The nose of our warehouse robot has a recess 314 mm wide, and its back needs a cover through which three cameras look; 300 a year. Datum: the centreline, the frame floor's top and the cover's front face.

- The surrounding skirt's back is 13 mm ahead; its opening starts 14 mm up, at a lip that reaches back to within 1 mm of the cover. The skirt comes off before the cover.
- Above, a steel ledge starts 5 mm back and has its top 132 mm up, with M4 screws from below 143 mm either side, 15 mm back.
- M5 screws come up through the floor at 85 and 120 mm either side, 19 mm back.
- Two depth cameras, 90 mm tall and 25 x 25 mm, with fully rounded upper and lower ends, stand with their faces 4 mm ahead, 40 mm either side, 64.5 mm up. They turn outward 25° and tilt up 7.5°.
- A dome camera with an M12 barrel sits on the centreline, 119 mm up.

It must take knocks from shoes and splashes, and come off without disturbing the depth cameras.

The cover must close the recess on all sides without touching the depth cameras. I fold it from 2 mm DC01 sheet, laser-cut and powder-coated: steel takes knocks, and at 300 a year bending needs no special tool.

A lip along the top rests on the ledge, and two 60 mm wide feet stand on the floor. Both carry clinch nuts, so every screw comes from below and none shows. Cheeks at the sides reach 12 mm forward, to within 1 mm of the skirt, and hide the gap.

Each depth camera looks through its own slot, 98 x 38 mm. The extra width is for the turned body, which clears the sheet's back edge by 2 mm at the slot's lower inner curve. A slot of 94 x 34 mm would leave only 0.1 mm there, which the powder coat takes up, so the cover would touch the cameras. The slots lean 3.2° because a camera that is both turned and tilted looks that much out of upright from the front. Their middles are 37 mm out, 3 mm inside the camera faces, since the bodies run inward behind the sheet.

The dome camera's hole is 12.4 mm for its M12 barrel.

The model, in FreeCAD:

```python
"""Camera panel."""

import FreeCAD as App
import Part
from FreeCAD import Vector
import math

SHEET = 2  # flanges have an inside radius of one thickness
FOLD = 2 * SHEET  # what a square bend takes of each leg
SLOT_Z = 170
SEAM = 1
RECESS_W, RECESS_Z, RECESS_D = 314, 50, 15
PANEL_SCREWS, LEDGE_SCREWS = [(x, 34) for x in (-120, -85, 85, 120)], [(x, 30) for x in (-143, 143)]  # across, behind the skirt's front face
PLATE = 4
FLOOR_Z = 32
TUB_Z = FLOOR_Z + PLATE
CAMERA, CAMERA_AT, CAMERA_TOE, CAMERA_PITCH = (25, 25, 90), (40, -514, 100.5), 25, 7.5
DOME_Z = 155
CLINCH = {3: 4.2, 4: 5.4, 5: 6.4, 6: 8.7}  # holes for self-clinching nuts
SIDES = (1, -1)  # right, left


def drill(spots, d, depth):
    """Upright holes, to depth on both sides of each spot."""
    return [Part.makeCylinder(d / 2, 2 * depth, Vector(x, y, z - depth)) for x, y, z in spots]


def flange(a, b, toward, leg):
    """A square edge flange on the upright sheet, which lies to the right of the edge a to b, seen from the front.
    It folds to the front (toward = 1) or to the back (toward = -1)."""
    start, end = Vector(a[0], SHEET, a[1]), Vector(b[0], SHEET, b[1])

    def point(out, up):
        return Vector(0, out, up if toward > 0 else SHEET - up)

    def bend(r):
        c = r * math.sqrt(0.5)
        return Part.Arc(point(0, FOLD - r), point(c, FOLD - c), point(r, FOLD)).toShape()

    tip = FOLD + leg
    section = Part.Wire([
        bend(FOLD),
        Part.LineSegment(point(FOLD, FOLD), point(FOLD, tip)).toShape(),
        Part.LineSegment(point(FOLD, tip), point(SHEET, tip)).toShape(),
        Part.LineSegment(point(SHEET, tip), point(SHEET, FOLD)).toShape(),
        bend(SHEET),
        Part.LineSegment(point(0, SHEET), point(0, 0)).toShape(),
    ])
    shape = Part.Face(section).extrude(Vector((end - start).Length, 0, 0))
    along, normal = (end - start).normalize(), Vector(0, -1, 0)
    shape.Placement = App.Placement(start, App.Rotation(along, normal.cross(along), normal, "ZXY"))
    return shape


def centre_panel():
    """The blank panel of a recess, with cheeks toward the skirt, feet on the floor and a lip on the ledge."""
    half, top = RECESS_W / 2 - SHEET, SLOT_Z - TUB_Z - FOLD
    sheet = Part.makeBox(2 * half, SHEET, top - FOLD, Vector(-half, 0, FOLD))
    flanges = [flange((SHEET - half, top), (half - SHEET, top), -1, 20)]
    for side in SIDES:
        flanges.append(flange(*[(side * half, top - SHEET), (side * half, RECESS_Z - TUB_Z + 1)][::side], 1, RECESS_D - FOLD - SEAM))
        flanges.append(flange((side * 102.5 + 30, FOLD), (side * 102.5 - 30, FOLD), -1, 25))
    holes = drill([(x, y - RECESS_D, 0) for x, y in PANEL_SCREWS], CLINCH[5], SHEET)
    holes += drill([(x, y - RECESS_D, top + FOLD) for x, y in LEDGE_SCREWS], CLINCH[4], SHEET)
    return sheet.multiFuse(flanges).removeSplitter().cut(holes)


def slot(length, width):
    """An upright slot through the sheet, centred on the origin."""
    r, h = width / 2, (length - width) / 2
    outline = Part.Wire([
        Part.LineSegment(Vector(r, 0, -h), Vector(r, 0, h)).toShape(),
        Part.Arc(Vector(r, 0, h), Vector(0, 0, h + r), Vector(-r, 0, h)).toShape(),
        Part.LineSegment(Vector(-r, 0, h), Vector(-r, 0, -h)).toShape(),
        Part.Arc(Vector(-r, 0, -h), Vector(0, 0, -h - r), Vector(r, 0, -h)).toShape(),
    ])
    return Part.Face(outline).extrude(Vector(0, SHEET, 0))


roll = math.degrees(math.atan(math.tan(math.radians(CAMERA_PITCH)) * math.sin(math.radians(CAMERA_TOE))))
openings = [Part.makeCylinder(6.2, SHEET, Vector(0, 0, DOME_Z - TUB_Z), Vector(0, 1, 0))]
for side in SIDES:
    opening = slot(CAMERA[2] + 8, CAMERA[0] + 13)  # clears the turned body by 2
    opening.Placement = App.Placement(
        Vector(side * (CAMERA_AT[0] - 3), 0, CAMERA_AT[2] - TUB_Z - 0.5),
        App.Rotation(Vector(0, -1, 0), side * roll),
    )
    openings.append(opening)

result = centre_panel().cut(openings)
Part.show(result)
```
